Design the lever by which a pushrod turns an aileron or flap on a small aircraft. Take the hinge axis as datum.

The surface's lower face is flat. It starts below the axis, 5 mm from it, and rises toward the trailing edge at 5.6°. Its skin is ASA, only 0.9 mm thick. The pushrod's joint must lie 20 mm straight below the axis, to match the servo's arm. The joint turns on an M2 shoulder screw that enters from the side, with 4 mm of thread. The rod's eye runs beside the lever.

The surface swings 25° each way. A stalled servo pushes or pulls the rod with 50 N at mid-swing, and with 55 N at either end. The screw is taken out for adjustment. It works outdoors, and 240 are needed a year.

With a thin skin under it, the horn needs a broad foot: 16 x 22.5 mm and 1.5 mm thick. The rod acts 14.8 mm above the face. With the trailing edge fully up, its 55 N slants 31° to the face, passes 19.2 mm from the foot's middle. It also acts 3.65 mm to one side of the fin's middle, where the eye runs, and so loads the glue at the foot's corners with about 1 MPa.

It is printed in ASA, solid, which bonds to the ASA skin with solvent cement. At 240 a year a mould isn't needed. It prints standing on its foot.

A 4 mm thick fin rises from the foot to the joint. It is 19 mm long at its root, so even at full swing the rod loads it with only about 7 MPa across the layers, 3 of them because it acts to one side. The eye leans 1.9 mm forward of the foot's square, which puts it straight below the hinge. Its 3 mm hole takes a threaded M2 insert, because a thread cut in plastic would wear with each adjustment.

The part in CadQuery (millimetres):

```python
"""Horn. z = 0 is the foot's glued face, 5.1 from the hinge axis; z points down, away from the skin, and y aft."""

import math
import cadquery as cq

SURFACE_WALL = 0.9
SURFACE_CHORD = 43
SURFACE_R = 5
ARM_R = 20
HORN_T = 4

SURFACE_SLOPE = math.degrees(math.asin((SURFACE_R - SURFACE_WALL) / (SURFACE_CHORD - SURFACE_WALL)))


def horn_place():
    """On a surface's lower flank, under the hinge; z points away from the skin."""
    return cq.Location((0, 0, 0), (1, 0, 0), SURFACE_SLOPE) * cq.Location((0, 0, -SURFACE_R - 0.1), (0, 1, 0), 180)


def horn_eye():
    return (horn_place().inverse * cq.Location((0, 0, -ARM_R))).toTuple()[0]


_, eye_y, eye_z = horn_eye()

foot = (
    cq.Workplane("XY")
    .center(0, 10.75)
    .rect(16, 22.5)
    .extrude(1.5)
    .edges("|Z")
    .fillet(3)
)
arm = (
    cq.Workplane("YZ")
    .polyline([(0, 1), (19, 1), (eye_y + 2.2, eye_z + 2.7), (eye_y - 3.2, eye_z - 1.4)])
    .close()
    .extrude(HORN_T / 2, both=True)
)
boss = cq.Workplane("YZ").center(eye_y, eye_z).circle(3.5).extrude(HORN_T / 2, both=True)
bore = cq.Workplane("YZ").center(eye_y, eye_z).circle(3 / 2).extrude(5, both=True)

result = foot.union(arm.union(boss)).cut(bore)
```
